The mower's keypad has three keys and three lamps, and it faces the rain. I need the one piece between the shell and the keypad's circuit board that works the switches, shows the lamps and keeps water off.

Datum is the shell's flat seat, seen from the keypad's middle, x forward. The board, 42 × 86 mm, lies 1.2 mm below it. Switches 2.5 mm tall sit at x −12, y −34, 0 and 34; lamps needing 2 mm of height at x 7, y −22, 0 and 22. The shell has 12.5 mm holes over the switches and 6.5 mm holes over the lamps. Its outer face, with the 0.5 mm film that covers it, is 3.2 mm above datum at the keys and 4.0 mm at the lamps. Two 2.8 mm pins come down at x 13, y ±36, and pass through 3.2 mm holes in the board. A cover clamps the board from below.

Keys should be easy to find with a wet thumb. 20,000 a year.

Keys, windows and seal can be one piece if the material is soft, so the mat is pressed from silicone. It fills the 1.2 mm between seat and board over the full 42 × 86 mm. A bead round the edge, 1 mm wide and 0.3 mm high, is squashed when the cover clamps it.

The keys are 12 mm across and stand 1.6 mm above the shell's face, for the thumb to find. Round each, the sheet thins to a web 0.45 mm thick and 1.3 mm wide, so the key sinks without dragging the mat along. A hollow under it leaves 0.3 mm over the switch, so clamping cannot press a key by itself.

The air in that hollow needs a way out. Shut in, about 165 mm³ of it is squeezed by 42 mm³ as the key sinks 0.3 mm, which adds some 5 N before the key even meets its switch. So grooves 2 mm wide and 0.3 mm deep in the mat's underside join the three keys' hollows and run on to the two pin holes. There they end in rounds 5 mm across, which lay the board's 3.2 mm holes open, and the air escapes through the 0.2 mm left round each pin.

The lamp windows are 6 mm across, rise 0.8 mm above the face, and have hollows 2.2 mm deep for the lamps. The 2.5 mm holes stretch over the shell's 2.8 mm pins and hold the mat during assembly.

CAD program (FreeCAD, mm):

```python
"""Keymat. Three keys on thin webs over their switches and three lamp windows, on one sealing sheet."""

import math
import FreeCAD as App
import Part
from FreeCAD import Vector

KEYPAD_Z = 203.4
KEYPAD_TILT = 2.5
FILM = 0.5
KEYS = [(-12, -34), (-12, 0), (-12, 34)]
KEY_D = 12
LAMPS, LAMP_D = [(7, -22), (7, 0), (7, 22)], 6
MAT_Z, MAT, KEY_BOARD = 200.2, 1.2, (42, 86)  # the keymat lies under the shell, the board under it
KEY_WEB, MAT_BEAD = (1.3, 0.45), (1, 0.3)  # width and height of the web round a key, and of the sealing bead
KEY_SWITCH_H, KEY_PLAY, LAMP_ROOM = 2.5, 0.3, 2.2  # tactile switches PTS810, the free travel over them, and the hollow over a lamp
KEY_PINS = [(13, -36), (13, 36)]
KEY_VENT = (2, 0.3, 5)  # width and depth of the grooves that vent the keys, and diameter of their ends round the pins


def slope(degrees):
    return math.tan(math.radians(degrees))


def slab(width, length, radius, z0, z1):
    """A plate centred on Z, with rounded corners."""
    box = Part.makeBox(width, length, z1 - z0, Vector(-width / 2, -length / 2, z0))
    corners = [e for e in box.Edges if e.BoundBox.ZLength > (z1 - z0) / 2]
    return box.makeFillet(radius, corners)


def rod(d, x, y, z0, z1):
    return Part.makeCylinder(d / 2, z1 - z0, Vector(x, y, z0))


def boss(d, x, y, root, tip, draft):
    """A drafted boss or core pin, d across at its tip."""
    height = tip - root
    return Part.makeCone(d / 2 + height * slope(draft), d / 2, height, Vector(x, y, root))


mat = slab(*KEY_BOARD, 3, -MAT, 0)
for x, y in KEY_PINS:
    mat = mat.cut(rod(2.5, x, y, -MAT, 0))  # grips the shell's pins

edge, bead_h = MAT_BEAD
bead = slab(*KEY_BOARD, 3, 0, bead_h)
bead = bead.cut(slab(KEY_BOARD[0] - 2 * edge, KEY_BOARD[1] - 2 * edge, 3 - edge, 0, bead_h))
mat = mat.fuse(bead).removeSplitter()

for spots, d, proud, room in ((KEYS, KEY_D, 1.6, KEY_SWITCH_H + KEY_PLAY), (LAMPS, LAMP_D, 0.8, LAMP_ROOM)):
    top = KEYPAD_Z + spots[0][0] * slope(KEYPAD_TILT) + FILM + proud - MAT_Z
    for x, y in spots:
        body = Part.makeCone(d / 2, d / 2 - 0.1, top - 0.7, Vector(x, y, 0))
        rim = Part.makeCone(d / 2 - 0.1, d / 2 - 0.9, 0.7, Vector(x, y, top - 0.7))
        mat = mat.fuse(body.fuse(rim)).removeSplitter()
        mat = mat.cut(boss(min(d - 2.4, 6.5), x, y, -MAT, room - MAT, 2))

for x, y in KEYS:
    mat = mat.cut(rod(KEY_D + 2 * KEY_WEB[0], x, y, -MAT, -KEY_WEB[1]))

(key_x, key_y), (wide, deep, end) = KEYS[-1], KEY_VENT
# vents from key to key
mat = mat.cut(Part.makeBox(wide, 2 * key_y, 2 * deep, Vector(key_x - wide / 2, -key_y, -MAT - deep)))
for x, y in KEY_PINS:  # and on to the pins
    mat = mat.cut(Part.makeBox(x - key_x, wide, 2 * deep, Vector(key_x, y - wide / 2, -MAT - deep)))
    mat = mat.cut(rod(end, x, y, -MAT, deep - MAT))  # lays the board's holes open

result = mat.removeSplitter()
Part.show(result)
```
